This frame carries a drone's camera head and rolls with it. Datum: x is the pitch axis, y points rearward; left and right are as seen from the front; the roll axis runs along y at x = −5.

- Roll motor: 35 mm across, front face at y = 42.5, four M2.5 on the diagonals at radius 9.5 mm, 8 mm bore.
- Fixed nose at y = 51. Its stop lug, 8 mm wide, hangs 22 mm below the roll axis and reaches to y = 44.5. Allow ±30°.
- Head: fills x −24.5 to 21.5 and sweeps 37 mm radius. An arc groove in its right side, radius 11.7 mm, 4 mm wide and 2.4 mm deep, takes a pitch stop.
- Right bearing: 19 × 5 mm from x = 23.3, floating 0.4 mm in a 19 × 1.5 mm O-ring.
- Left: a separate motor housing bolts to a face at x = −32 with M2.5 at y = 34, z ±6.8.
- Camera cable, plug 4 × 2.5 mm, runs from bearing to roll bore, with slack turns.
- Pitch motor's two leads, 1.4 mm each, run from the left housing to the roll bore.
- Right cap: 28 mm across, bolts to a face at x = 37.5 with two M2 at y = 0, z ±11.2. Its tail, 9 mm wide, covers the camera cable's way as far as y = 34.
- 150 a year.

The head could not enter a closed fork, so the yoke has one full arm, on the right, and a face for the separate housing on the left. Sintered PA12 forms the cable ways and seats in one piece.

The crossbar starts at y = 38, 1 mm beyond the head's sweep, and is 22 mm high. Behind it a cup 55 mm across covers the front 5.5 mm of the roll motor against dirt and stays 3 mm from the nose. A 35.2 mm pilot centres the motor. Two ribs in the cup meet the nose's lug at about 35°.

The right pod, 28 mm across, has a 19.8 mm seat with an O-ring groove, so the bearing floats. The space behind it holds the cable's slack turns. A lug beside it enters the head's groove as pitch stop.

The cable way in the arm is 6 mm high and open at the side, so the plug passes. A 3 mm peg locates the housing between its two screws.

The model, in build123d:

```python
"""Yoke."""

import math
from build123d import *

PILOT_H, PILOT_PLAY, LEAD_IN = 1.5, 0.2, 0.5  # spigots, pegs and cups that locate a piece on a sintered one
ROLL_X = -5
ROLL_MOTOR = (35, 18, 8, 2.5, 9.5, 9.5)
MOTOR_POD_X = (-43.5, -25.3)
IDLER_POD_D = 28
IDLER_POD_X = (23.3, 37.5)
CAP_SCREW_R = 11.2
YOKE_H, CUP_D, CUP_Y, CUP_FLOOR, LAP_X, LAP_Y, LAP_SCREWS = 22, 55, (38, 48), 4.5, (-37, -32), 30.2, (34, 6.8)
BEARING = (10, 19, 5)
BEARING_FLOAT = 0.4
IDLER_GROOVE = (21.4, 2)
CAMERA_WAY, CAMERA_WAY_H = [(31.5, 0), (40, 0), (40, 33), (27, 42.5), (20, 42.5), (20, 36), (31.5, 25)], 6  # passes the camera's plug
LEAD_WAY = 3.2
LEAD_LIPS = (1.6, 1)
LAP_PEG = (3, 3.3)
ROLL_RIBS = 49.2
PITCH_LUG = (3.6, 2.8, 5)
PITCH_LUG_R = 11.7
CLEAR = {1.6: 1.8, 2: 2.4, 2.5: 2.9, 3: 3.4}  # clearance holes
CAP_HEAD = {1.6: 3, 2: 3.8, 2.5: 4.5, 3: 5.5}
UP, DOWN = (Align.CENTER, Align.CENTER, Align.MIN), (Align.CENTER, Align.CENTER, Align.MAX)
FLIP = Rot(180, 0, 0)


def polar(r, angle):
    return Vector(r * math.cos(math.radians(angle)), r * math.sin(math.radians(angle)))


def cross(r, start=0):
    return [tuple(polar(r, start + 90 * k))[:2] for k in range(4)]


def seat(at, out=(0, 0, 1), x=None):
    """A place on a face, with z pointing out of it."""
    return Location(Plane(at, x_dir=x, z_dir=out))


def seats(frame, points, z=0, flip=False):
    return [frame * Pos(x, y, z) * (FLIP if flip else Pos()) for x, y in points]


def sunk(places, by, flip=False):
    return [p * Pos(0, 0, -by) * (FLIP if flip else Pos()) for p in places]


def bore(places, d, deep):
    with Locations(*places):
        Cylinder(d / 2, deep, align=DOWN, mode=Mode.SUBTRACT)


def boss(places, d, deep):
    with Locations(*places):
        Cylinder(d / 2, deep, align=DOWN)


def insert_holes(places, m, length=4):
    bore(places, m + 1, length + 1.2)


def lead_in(places, d):
    with Locations(*places):
        Cone(d / 2, d / 2 + LEAD_IN, LEAD_IN, align=DOWN, mode=Mode.SUBTRACT)


def pegs(places, d, high):
    with Locations(*places):
        Cylinder(d / 2, high - LEAD_IN, align=UP)
    with Locations(*sunk(places, LEAD_IN - high)):
        Cone(d / 2, d / 2 - LEAD_IN, LEAD_IN, align=UP)


def counterbores(places, m, under, over):
    bore(places, CLEAR[m], under)
    bore(sunk(places, -over), CAP_HEAD[m] + 0.4, over)


def outline(corners, plane=Plane.XY):
    """A closed sketch through corners (x, y, radius)."""
    with BuildSketch(plane) as sketch:
        with BuildLine():
            FilletPolyline(*[c[:2] for c in corners], radius=[c[2] for c in corners], close=True)
        make_face()
    return sketch.sketch


SIDES = (1, -1)
CAP_FACE = seat((IDLER_POD_X[1], 0, 0), (1, 0, 0), (0, 1, 0))
CAP_SCREWS = [(0, -CAP_SCREW_R), (0, CAP_SCREW_R)]
BEARING_SEAT = seat((IDLER_POD_X[0], 0, 0), (1, 0, 0))
LAP_SEATS = [seat((LAP_X[1], LAP_SCREWS[0], s * LAP_SCREWS[1]), (-1, 0, 0)) for s in SIDES]
LAP_PIN = seat((LAP_X[1], LAP_SCREWS[0], 0), (-1, 0, 0))
CUP_FACE = seat((ROLL_X, CUP_Y[0], 0), (0, -1, 0), (1, 0, 0))

back, floor, (lips, lip_t) = CUP_Y[1] - 3, CUP_Y[0] + CUP_FLOOR, LEAD_LIPS
groove_x = MOTOR_POD_X[1] - LEAD_WAY - 1.2
with BuildPart() as yoke:
    boss([CUP_FACE], CUP_D, CUP_Y[1] - CUP_Y[0])
    extrude(outline([(LAP_X[1], LAP_Y, 0), (MOTOR_POD_X[1], LAP_Y, 0), (MOTOR_POD_X[1], CUP_Y[0], 0), (IDLER_POD_X[0], CUP_Y[0], 0), (IDLER_POD_X[0], 0, 0),
                     (IDLER_POD_X[1], 0, 0), (IDLER_POD_X[1], back, 9), (LAP_X[1], back, 2)]), YOKE_H / 2, both=True)
    boss([CAP_FACE], IDLER_POD_D, IDLER_POD_X[1] - IDLER_POD_X[0])

    # Cup: the roll rotor's pilot, the ribs and the lug of the stops
    bore(sunk([CUP_FACE], CUP_FLOOR), CUP_D - 3.6, CUP_Y[1] - floor)
    pilot = sunk([CUP_FACE], CUP_FLOOR + PILOT_H, True)
    boss(pilot, ROLL_MOTOR[0] + 3, PILOT_H)
    bore(pilot, ROLL_MOTOR[0] + PILOT_PLAY, PILOT_H)
    lead_in(pilot, ROLL_MOTOR[0] + PILOT_PLAY)
    with Locations(*[CUP_FACE * Rot(0, 0, s * ROLL_RIBS) * Pos(0, -23.2, -CUP_FLOOR) for s in SIDES]):
        Box(2, 6.4, CUP_Y[1] - floor - 0.5, align=DOWN)
    with Locations((IDLER_POD_X[0] - PITCH_LUG[0] / 2, PITCH_LUG_R, 0)):
        Box(*PITCH_LUG)

    # Idler pod: the bearing's seat with its O-ring's groove, and room for the camera lead's slack turns
    bore([CAP_FACE], BEARING[1] - 2, IDLER_POD_X[1] - IDLER_POD_X[0])
    bore([BEARING_SEAT * FLIP], BEARING[1] + 2 * BEARING_FLOAT, BEARING[2] + BEARING_FLOAT)
    bore(sunk([BEARING_SEAT * FLIP], (BEARING[2] - IDLER_GROOVE[1]) / 2), *IDLER_GROOVE)
    lead_in([BEARING_SEAT * FLIP], BEARING[1] + 2 * BEARING_FLOAT - 0.4)

    # Ways of the leads: along the idler arm under the cap's tail, then from the front, between lips, to the hollow shaft
    extrude(outline([(*p, 0) for p in CAMERA_WAY]), CAMERA_WAY_H / 2, both=True, mode=Mode.SUBTRACT)
    for y0, high in ((CUP_Y[0] + lip_t, LEAD_WAY), (CUP_Y[0], lips)):
        with Locations((groove_x, y0, 0)):
            Box(IDLER_POD_X[0] - groove_x, floor - y0, high, align=(Align.MIN, Align.MIN, Align.CENTER), mode=Mode.SUBTRACT)
    with Locations((groove_x, LAP_Y, 0)):
        Box(2 * LEAD_WAY + 1, floor - LAP_Y, LEAD_WAY, align=(Align.MIN, Align.MIN, Align.CENTER), mode=Mode.SUBTRACT)
    bore([CUP_FACE], ROLL_MOTOR[2], CUP_FLOOR)

    counterbores(seats(CUP_FACE, cross(ROLL_MOTOR[5], 45), -2.5), 2.5, CUP_FLOOR - 2.5, 2.5)
    insert_holes(LAP_SEATS, 2.5)
    pegs([LAP_PIN], LAP_PEG[0], LAP_PEG[0])
    insert_holes(seats(CAP_FACE, CAP_SCREWS), 2)

result = yoke.part
```
